The upper body of a small tracked demolition machine turns on a bought slewing drive, and this piece gives that drive a true footing on the undercarriage. Its datum is the slewing axis and the top of the undercarriage's roof, a 6 mm steel plate 320 x 408 mm that welding leaves slightly warped. The drive has a flat face 230 mm across, a spigot 99.9 mm in diameter and 4 mm deep, and eight M10 threads on a 170 mm circle, the first 22.5 degrees from straight ahead; their bolts come up through the roof. An oil union stands on the roof at the centre, with a flange 86 mm long that must stay free. The seat carries 3 kN of weight and a tilting moment of 2 kN m in any direction, under hammering, in wet grit. We need 50 a year.

The drive's ball race needs a flat face and a close pilot, and the warped roof offers neither. So the seat is a separate S355 ring, laser-cut, welded down, and only then faced and bored.

The 100 mm bore centres the 99.9 mm spigot and leaves 7 mm round the ends of the union's flange. The outside is 240 mm, which leaves a 5 mm step beyond the drive's face.

Eight 11 mm holes take the bolts. They lie midway across the ring, with 29.5 mm of steel on either side. At 2 kN m the most loaded bolt is pulled with 4 x 2,000 / (8 x 0.17) = 5.9 kN, which is light for an M10. The finished ring is 14 mm thick.

CAD program (CadQuery, mm):

```python
"""Slew seat."""

import math
import cadquery as cq

CLEAR = {3: 3.4, 4: 4.5, 5: 5.5, 6: 6.6, 8: 9, 10: 11, 12: 13.5, 16: 17.5}


def polar(r, angle):
    return r * math.cos(math.radians(angle)), r * math.sin(math.radians(angle))


def bolt_circle(d, count, start=0):
    return [polar(d / 2, start + 360 * k / count) for k in range(count)]


SEAT_D = 240
SEAT_T = 14
SLEW_PILOT = 100
RING_BOLTS = bolt_circle(170, 8, 22.5)

result = (
    cq.Workplane("XY")
    .circle(SEAT_D / 2)
    .circle(SLEW_PILOT / 2)
    .extrude(SEAT_T)
    .faces(">Z")
    .workplane(origin=(0, 0, SEAT_T))
    .pushPoints(RING_BOLTS)
    .hole(CLEAR[10])
)
```
